- Supports the edge of a satellite's folded solar panel, and turns a tie cord from along the skin up to the panel.
- Datum: the skin's face and the panel's centre line; x = 0 is where the cord turns.
- The panel's underside lies 4.8 mm above the skin. Its edge is 36.5 mm from the centre line, and its solar cells end at 34 mm.
- The 0.5 mm cord runs 35.3 mm from the centre line, low along the skin. It rounds a bought steel pin, 1.5 × 8 mm, and rises to an eye 1 mm to either side of x = 0.
- Cord tension: 20 N.
- An M2 nut sits in the skin at x = 4.2, 37.65 mm from the centre line.
- A rail begins at 40.5 mm.
- Sixteen a year.

Sixteen small blocks are quickest from one 6061 bar, milled to 4.8 × 5.3 mm: a saw cut then gives the length. What remains is one notch and two holes in a jig.

The block is 10 × 5.3 mm and reaches from 35 to 40.3 mm. It carries the outer 1.5 mm of the panel, stays 1 mm clear of the cells and just misses the rail.

The cord rises inside the block's inner face, so a notch 3.2 mm wide and 1.2 mm deep makes room. It is wide enough for the eye on either side, and one shape serves both edges of the panel. But it makes room only for the rise: beside the notch a plain block would start at 35 mm, while the cord along the skin reaches out to 35.55 mm, so it would be forced 0.55 mm inward over the notch's sharp edge. So a step runs along the whole of the block's lower inner edge, 0.8 mm deep and 2.4 mm high, milled while it is still a bar. It clears the cord by 0.25 mm at the side and 0.75 mm above, and leaves a wall of 0.65 mm beside the screw's hole.

The pin lies across, 2.4 mm up, so the cord passes under it. Turning 20 N through a right angle loads it with 28 N, 0.9 mm from its support: about 77 MPa. One countersunk M2 screw holds the block down. The cord pulls along the skin 2.35 mm beside that screw, and its 47 N mm could turn the block, so the block is also glued to the skin. The pin has 0.05 mm of play in its hole and is glued in.

The model, in CadQuery:

```python
"""Wing rest."""

import cadquery as cq

CLEAR = {1.6: 1.8, 2: 2.4, 2.5: 2.9, 3: 3.2}  # ISO 273
SINK = 2.24  # ISO 10642 head, in diameters
SIDE = 100
RAIL_T = 1.6
SKIN = SIDE / 2 - RAIL_T
HINGE_Z = 53.2
SEAT_PAD = 35
SEAT_H = HINGE_Z - SKIN
GUIDE_Z = 2.4
GUIDE_PIN = (1.5, 8)
GUIDE_PLAY = 0.05
REST = (10, 5.3)
REST_AT, REST_NOTCH, REST_SCREW = (2, SEAT_PAD + REST[1] / 2), (3.2, 1.2), 4.2  # its middle and its screw, from the pin; the cord rises in the notch
REST_STEP = (0.8, 2.4)  # deep and high, along the lower inner edge; the cord along the skin passes in it


def pad(size, height, at=(0, 0)):
    """A rectangle, extruded from z = 0."""
    return cq.Workplane("XY").center(*at).rect(*size).extrude(height)


REST_GUIDE = cq.Workplane("XZ", origin=(0, SEAT_PAD + REST[1], GUIDE_Z))
REST_HOLE = cq.Workplane("XY", origin=(REST_SCREW, REST_AT[1], SEAT_H))

rest = (
    pad(REST, SEAT_H, at=REST_AT)
    .cut(pad(REST_NOTCH, SEAT_H, at=(0, SEAT_PAD + REST_NOTCH[1] / 2)))
    .cut(pad((2 * REST[0], 2 * REST_STEP[0]), REST_STEP[1], at=(REST_AT[0], SEAT_PAD)))
    .cut(REST_GUIDE.circle((GUIDE_PIN[0] + GUIDE_PLAY) / 2).extrude(REST[1]))
    .copyWorkplane(REST_HOLE)
    .cskHole(CLEAR[2], SINK * 2, 90)
)

result = rest
```
